A hand-pushed toy robot rolls on four wheels, two to an axle.

- Datum: the axle's centre line, 13 mm above the floor, at the wheel's mid-plane. The axle is a plain 4 mm steel rod that turns with the wheel.
- The wheels alone must keep the axle from sliding out; nothing else retains it.
- Two foot plates stand 19 mm apart about the mid-plane. A loose spacer, 9.6 mm across and 5 mm thick, fills in on each side of the wheel.
- The leg's two beams leave 13 mm for the tyre.
- Load: 0.75 N a wheel in play, on smooth floors and tables.
- A child pushes the wheel onto the axle.
- 200,000 a year.

The wheel must grip both the floor and a bare rod, so I make it whole from soft TPE, in one injection moulding with no separate tyre.

The bore is 3.7 mm, 0.3 mm tight on the axle. It is tightest on a 3 mm land in the middle; from there the bore opens toward both faces, so the rod finds its way in and a child can push it home.

Between the spacers there is 19 − 10 = 9 mm. The hub is 8.2 mm wide and leaves 0.8 mm of play. The tyre is 10 mm wide, 1.5 mm clear of each leg beam. It is wider than the hub, so each side is hollowed to 19 mm across and the spacers sit inside.

The 26 mm tread has a middle bead and two rows of 16 lugs, 0.4 mm high. The mould parts along the bead, and lugs this low strip out of the soft material.

The part in build123d (millimetres):

```python
"""Wheel. One soft moulding: a hub that grips the axle on a land between two lead-ins, a web, and a rim with a middle bead and two rows of lugs."""

from math import radians, tan
from build123d import *

DRAFT = 1
SOFT_BORE = 3.7  # grips the 4 mm axle
WHEEL_D, TYRE_W, TYRE_SHOULDER, TYRE_EDGE = 26, 10, 1, 0.8
LUGS, LUG_W, LUG_H, LUG_GAP, LUG_R, BEAD_W = 16, 3.3, 0.4, 3, 1.2, 0.8
DISH_D, WEB_T = 19, 2.2  # the hollow in each side of the wheel
HUB_D, HUB_W, HUB_LAND, HUB_LEAD = 8.4, 8.2, 3, 0.4


def tyre_section(crown, width):
    """The crowned rim, from the edge of the dish outward."""
    with BuildSketch() as section:
        with BuildLine():
            shoulder = crown - TYRE_SHOULDER
            ThreePointArc((shoulder, -width / 2), (crown, 0), (shoulder, width / 2))
            Polyline((shoulder, width / 2), (DISH_D / 2, width / 2), (DISH_D / 2, -width / 2), (shoulder, -width / 2))
        make_face()
        fillet(section.vertices().group_by(Axis.X)[-1], TYRE_EDGE)
    return section.sketch


crown, bore, hub, dish = WHEEL_D / 2, SOFT_BORE / 2, HUB_D / 2, DISH_D / 2
lean = (TYRE_W - WEB_T) / 2 * tan(radians(3 * DRAFT))
half = [(bore, HUB_LAND / 2), (bore + HUB_LEAD, HUB_W / 2), (hub, HUB_W / 2), (hub + lean, WEB_T / 2), (dish - lean, WEB_T / 2), (dish, TYRE_W / 2)]
rim = tyre_section(crown - LUG_H, TYRE_W)
with BuildSketch() as section:
    Polygon(*half, *[(r, -z) for r, z in reversed(half)], align=None)
    fillet(section.vertices().filter_by_position(Axis.Y, -WEB_T, WEB_T).filter_by_position(Axis.X, hub, dish), WEB_T / 3)
    add(rim)
carcass, tread = Plane.XZ * section.sketch, Plane.XZ * tyre_section(crown, TYRE_W - LUG_H / 2)
with BuildPart() as lugs:
    with BuildSketch(Plane.YZ.offset(dish + LUG_H)):
        with GridLocations(0, TYRE_W + LUG_GAP, 1, 2):
            RectangleRounded(LUG_W, TYRE_W, LUG_R)
    extrude(amount=crown)
    revolve(Rot(0, 0, -90) * tread, Axis.Z, 180, mode=Mode.INTERSECT)
with BuildPart() as wheel:
    revolve(Rot(0, 0, 180 / LUGS) * carcass, Axis.Z)
    with BuildSketch():
        Circle(crown)
        Circle(dish + LUG_H, mode=Mode.SUBTRACT)
    extrude(amount=BEAD_W / 2, both=True)
    with PolarLocations(0, LUGS):
        add(lugs.part)

result = wheel.part
```
